- Two of these ride on a jack's rising head and turn a lifting chain over from its fixed end to the load.
- Chain: ISO 606 08B-1, pitch 12.7 mm, rollers 8.51 mm, 7.75 mm between inner plates. Its two runs hang 69.1 mm apart.
- Datum: the jack's axis. The chain's middle plane is 62 mm to the side.
- A fixed cross shaft of 27.95 mm carries the part. The jack's head ends 40 mm from the datum, and a retaining ring sits at 65.7 mm.
- A cover leaves 42 mm of radius above the shaft.
- Load on the shaft: 6.5 kN at the overload setting. Motion: about one and a half slow turns a lift.
- No regular greasing.
- 3,000 a year.

Runs 69.1 mm apart mean a pitch circle of that size: 12.7 / sin(180°/17) = 69.1, so 17 teeth. The teeth are 7 mm wide, leaving 0.75 mm between the chain's inner plates, and their tips are chamfered to lead the links on. The 74 mm outside diameter stays inside the cover.

The turning is slow and the load high, so the bore is 32 mm and takes a pressed-in lined bush. Averaged over the full 25 mm width, the pressure is 6,500 / (28 × 25) = 9 MPa. The chain pulls only 3.5 mm from the outer end, so it may peak near 45 MPa there, which a lined bush still stands at this speed. That width needs a hub, 42 mm in diameter, running inward from the teeth. It fills the space between head and retaining ring with under 1 mm of play and keeps the chain in line.

I turn the blank from C45 and mill the tooth gaps. Each gap has a round seat 0.1 mm larger in radius than the roller. Blackening protects the steel without building up on the teeth.

The model, in CadQuery:

```python
"""Sprocket.

z runs along the shaft, away from the jack; z = 0 is the chain's middle plane, 62 mm from the jack's axis.
"""

from math import cos, pi, radians, sin, tan
import cadquery as cq

PITCH = 12.7
CHAIN_ROLLER = 8.51
TEETH, TOOTH_W, SPROCKET_D, SPROCKET_W, SPROCKET_HUB, SPROCKET_BORE = 17, 7, 74, 25, 42, 32
CHAIN_R = PITCH / 2 / sin(pi / TEETH)


def turned(*profile):
    """A piece revolved about z from its (diameter, z) corners."""
    return (
        cq.Workplane("XZ")
        .polyline([(d / 2, z) for d, z in profile])
        .close()
        .revolve(360, (0, 0, 0), (0, 1, 0))
    )


SEAT_R, FLANK = CHAIN_ROLLER / 2 + 0.1, 25  # a roller's seat, and the lean of its flanks

t = TOOTH_W / 2
x, y = CHAIN_R - SEAT_R * sin(radians(FLANK)), SEAT_R * cos(radians(FLANK))
p = turned((SPROCKET_BORE, t), (SPROCKET_D - 8, t), (SPROCKET_D, t - 1), (SPROCKET_D, 1 - t), (SPROCKET_D - 8, -t), (SPROCKET_HUB, -t),
           (SPROCKET_HUB, t - SPROCKET_W), (SPROCKET_BORE, t - SPROCKET_W))
gap = (
    cq.Workplane("XY")
    .moveTo(x, -y)
    .lineTo(x + 5, -y - 5 * tan(radians(FLANK)))
    .lineTo(x + 5, y + 5 * tan(radians(FLANK)))
    .lineTo(x, y)
    .threePointArc((CHAIN_R - SEAT_R, 0), (x, -y))
    .close()
    .extrude(t, both=True)
)
for k in range(TEETH):
    p = p.cut(gap.rotate((0, 0, 0), (0, 0, 1), 360 * k / TEETH))

result = p
```
